Between a robot's tool flange and its welding gun goes a spacer that lets the gun be taken off whole and put back in the same place. The flange is 200 mm across, with a 100 H7 recess 8 mm deep, M12 threads every 30° on a circle of 160 and a 12 mm dowel hole in the remaining place. The gun's plate lies 114 mm in front of it. That plate has M10 threads at ±87 across and ±70 up from the flange's axis, and 12 mm pin holes at (68, 86) and (−68, −86). The joint carries 590 N·m from a 200 kg load, and 1.5 kN·m in a hard stop. Weight counts against payload. Make 400 a year.

Removing the gun must leave the bracket on the robot, so the two joints have separate screws. Six M12 hold the bracket to the flange, with their heads inside a pocket. Four long M10 pass right through its corners from the robot's side. They lie 112 mm from the axis, so their heads clear the 200 mm flange. In a hard stop each takes about 1,500/(2 × 0.14) = 5.4 kN.

The body is a 200 mm square block, milled from aluminium. A pocket 184 mm across leaves a 20 mm web under the M12 heads and full corners round the long screws. This brings it from about 12 kg to under 6. A 50 mm window in each of two sides opens the pocket.

A pilot 6 mm high centres it in the flange's recess, and a hole for the 12 mm pin clocks it. Two more pin holes, far apart on a diagonal, bring the gun back to its place.

The part in build123d (millimetres):

```python
"""Gun bracket."""

import math
from dataclasses import dataclass, replace
from build123d import *

FLANGE_X = 200
LEAD = 0.8         # lead-in chamfer
PITCH = {3: 0.5, 4: 0.7, 5: 0.8, 6: 1, 8: 1.25, 10: 1.5, 12: 1.75, 16: 2, 20: 2.5, 24: 3}
CLEAR = {3: 3.4, 4: 4.5, 5: 5.5, 6: 6.6, 8: 9, 10: 11, 12: 13.5, 16: 17.5, 24: 26}
SPOT = {4: 9, 5: 10, 6: 12, 8: 15, 10: 18, 12: 22, 16: 28}
X, Y, Z = Vector(1, 0, 0), Vector(0, 1, 0), Vector(0, 0, 1)


def level(z):
    """The plane at that height; its sketch axes are x and y."""
    return Plane.XY.offset(z)


def front(x):
    """The plane at that x; its sketch axes are y and z."""
    return Plane.YZ.offset(x)


def facing(at, way):
    """The place at a point whose z runs along way."""
    return Plane(at, x_dir=Y if abs(way.X) > 0.99 else (X - way * way.X).normalized(), z_dir=way).location


def polar(r, angle, centre=(0, 0)):
    return centre[0] + r * math.cos(math.radians(angle)), centre[1] + r * math.sin(math.radians(angle))


def spots(plane, points):
    return [plane.from_local_coords(tuple(p)) for p in points]


def ring(plane, d, count, start=0.0, centre=(0, 0)):
    return spots(plane, [polar(d / 2, start + 360 * k / count, centre) for k in range(count)])


def grid(us, vs):
    return [(u, v) for u in us for v in vs]


def belt_edges(circles, inset=0.0):
    """The arcs and lines of a belt laid anticlockwise round circles (u, v, r); a negative r is a hollow, 0 a sharp corner."""
    rims = [(Vector(u, v), r - inset) for u, v, r in circles]
    normals = [math.atan2((b - a).Y, (b - a).X) - math.acos((p - q) / (b - a).length) for (a, p), (b, q) in zip(rims, rims[1:] + rims[:1])]
    on = lambda rim, t: rim[0] + Vector(math.cos(t), math.sin(t)) * rim[1]
    edges = []
    for k, rim in enumerate(rims):
        first, last = normals[k - 1], normals[k]
        turn = (last - first) % math.tau if rim[1] > 0 else -((first - last) % math.tau)
        if rim[1]:
            edges.append(Edge.make_three_point_arc(on(rim, first), on(rim, first + turn / 2), on(rim, last)))
        edges.append(Edge.make_line(on(rim, last), on(rims[(k + 1) % len(rims)], last)))
    return edges


def belt(circles, inset=0.0):
    return Face(Wire(belt_edges(circles, inset)))


def corners(points):
    """The circles that round a polygon's corners (u, v) or (u, v, radius)."""
    if sum(a[0] * b[1] - a[1] * b[0] for a, b in zip(points, points[1:] + points[:1])) < 0:
        points = points[::-1]
    circles = []
    for before, here, after in zip(points[-1:] + points[:-1], points, points[1:] + points[:1]):
        p, r = Vector(here[:2]), here[2] if len(here) > 2 else 0
        a, b = (Vector(before[:2]) - p).normalized(), (Vector(after[:2]) - p).normalized()
        centre = p + (a + b) * (r / abs(a.cross(b).Z)) if r else p
        circles.append((centre.X, centre.Y, math.copysign(r, b.cross(a).Z)))
    return circles


def outline(points):
    return belt(corners(list(points)))


def oblong(u0, u1, v0, v1, r=0):
    return [(u0, v0, r), (u1, v0, r), (u1, v1, r), (u0, v1, r)]


def section(points):
    """Half the section of a round piece about z, from (r, z) corners."""
    return Plane.XZ * outline(points)


def disc(plane, d, centre=(0, 0)):
    return plane * Pos(*centre) * Face(Wire.make_circle(d / 2))


def turned(way, place):
    return (place * Pos(way)).position - place.position


def point(place, *at):
    return (place * Pos(*at)).position


@dataclass
class Holes:
    """Holes from points on a face that looks along way. kind: drill, ream, tap, or spot (a flat seat at the points, cut down from depth above)."""
    points: list
    way: Vector
    d: float
    depth: float
    kind: str = "drill"
    through: bool = False
    fine: float = 0
    pointed: bool = False

    @property
    def pitch(self):
        return self.fine or PITCH[self.d]

    def at(self, place):
        return replace(self, points=[point(place, p) for p in self.points], way=turned(self.way, place))

    def threads(self):
        return [{"male": False, "d": self.d, "pitch": self.pitch, "from": p, "to": p - self.way * self.depth} for p in self.points]

    def cutters(self):
        r, h = self.d / 2, self.depth
        wall = [(r, h), (r, 0)] if self.kind == "spot" else [(r, 0), (r, -h)]
        if self.kind == "tap" and not self.through:
            wall += [(r - self.pitch / 2, -h), (r - self.pitch / 2, -h - 2 * self.pitch)]
        if self.kind == "ream" and not self.through:
            wall[-1:] = [(r, -h - 0.5 * self.pointed), (r - 0.15, -h - 0.5 * self.pointed), (r - 0.15, -h - 1)]
        tool = Solid.revolve(section([(0, wall[0][1]), *wall, (0, wall[-1][1] - self.pointed * wall[-1][0] / math.tan(math.radians(59)))]), 360, Axis.Z)
        return [facing(p, self.way) * tool for p in self.points]


@dataclass
class Bore:
    """A round cut from its floor at centre, open along way. A fit has its mouth so far above the floor, with a lead-in unless another bore leads to it."""
    centre: tuple
    way: Vector
    d: float
    height: float
    mouth: float = 0
    lead: bool = True

    def cutters(self):
        r = self.d / 2
        wall = [(r, self.mouth - LEAD), (r + 2 * LEAD, self.mouth + LEAD), (0, self.mouth + LEAD)] if self.mouth and self.lead else [(r, self.height), (0, self.height)]
        return [facing(self.centre, self.way) * Solid.revolve(section([(0, 0), (r, 0), *wall]), 360, Axis.Z)]


@dataclass
class Bolts:
    """Socket screws through points on a joint's face; way points to their heads, which bear grip above it."""
    points: list
    way: Vector
    size: int
    grip: float
    length: int

    @property
    def name(self):
        return f"Screw M{self.size}x{self.length}"

    def at(self, place):
        return replace(self, points=[point(place, p) for p in self.points], way=turned(self.way, place))

    @property
    def heads(self):
        return [p + self.way * self.grip for p in self.points]

    def holes(self):
        return Holes(self.heads, self.way, CLEAR[self.size], self.grip, through=True)

    def holes_from_joint(self):
        return Holes(self.points, -self.way, CLEAR[self.size], self.grip, through=True)

    def seats(self, depth):
        return Holes(self.heads, self.way, SPOT[self.size], depth, "spot")

    def taps(self, through=0, spare=2):
        """Through a wall of that thickness, or blind and so many pitches past the tip."""
        return Holes(self.points, self.way, self.size, through or self.length - self.grip + spare * PITCH[self.size], "tap", bool(through))


@dataclass
class Dowels:
    """Locating pins through points on a joint's face, half in each piece."""
    points: list
    way: Vector
    d: int
    length: int

    def at(self, place):
        return replace(self, points=[point(place, p) for p in self.points], way=turned(self.way, place))

    def holes(self, sign=1):
        return Holes(self.points, self.way * sign, self.d, self.length / 2 + 0.5, "ream")


def machine(cuts):
    """Takes the cuts off the part that is being built, one after another."""
    for cut in cuts:
        add(cut.cutters(), mode=Mode.SUBTRACT, clean=False)


def pilot_r(d):
    """The radius of a pilot that slips into a milled seat of that diameter."""
    return (d - round(0.07 + d / 4000, 2)) / 2


FLANGE_T = 30
FLANGE_RECESS = 100
REDUCER_6 = facing((FLANGE_X - FLANGE_T, 0, 0), -X)
TOOL_CIRCLE = ring(level(-FLANGE_T), 160, 12)
TOOL_BOLTS = Bolts(TOOL_CIRCLE[1::2], -Z, 12, 20, 35)
TOOL_DOWEL = Dowels(TOOL_CIRCLE[:1], -Z, 12, 24)
GUN_MID = 190
GUN_HALF = 60
GUN_PLATE_T = 16
GUN_REAR = GUN_MID - GUN_HALF - GUN_PLATE_T
TOOL_IN_GUN = Pos(-FLANGE_X, 0, 0) * REDUCER_6
BRACKET_HALF, BRACKET_POCKET, BRACKET_PILOT = 100, 184, 6
BRACKET_PLAN = oblong(-BRACKET_HALF, BRACKET_HALF, -BRACKET_HALF, BRACKET_HALF, 16)
WASHER_10 = (10.5, 20, 2)
BRACKET_BOLTS = Bolts(spots(front(GUN_REAR), grid((-87, 87), (-70, 70))), -X, 10, GUN_REAR + WASHER_10[2], 130)      # the gun comes off whole by these
BRACKET_DOWELS = Dowels(spots(front(GUN_REAR), [(68, 86), (-68, -86)]), X, 12, 24)      # and goes back to the same place by these
BRACKET_CUTS = [Bore((20, 0, 0), X, BRACKET_POCKET, GUN_REAR - 20), BRACKET_BOLTS.holes_from_joint(), TOOL_BOLTS.at(TOOL_IN_GUN).holes_from_joint(), TOOL_DOWEL.at(TOOL_IN_GUN).holes(-1), BRACKET_DOWELS.holes(),
                *[Holes([Vector(66, s * BRACKET_HALF, 25)], Y * s, 50, 26, through=True) for s in (1, -1)]]

with BuildPart() as part:
    extrude(front(0) * outline(BRACKET_PLAN), GUN_REAR, X)
    extrude(disc(front(0), 2 * pilot_r(FLANGE_RECESS)), BRACKET_PILOT, -X)
    machine(BRACKET_CUTS)

result = part.part
```
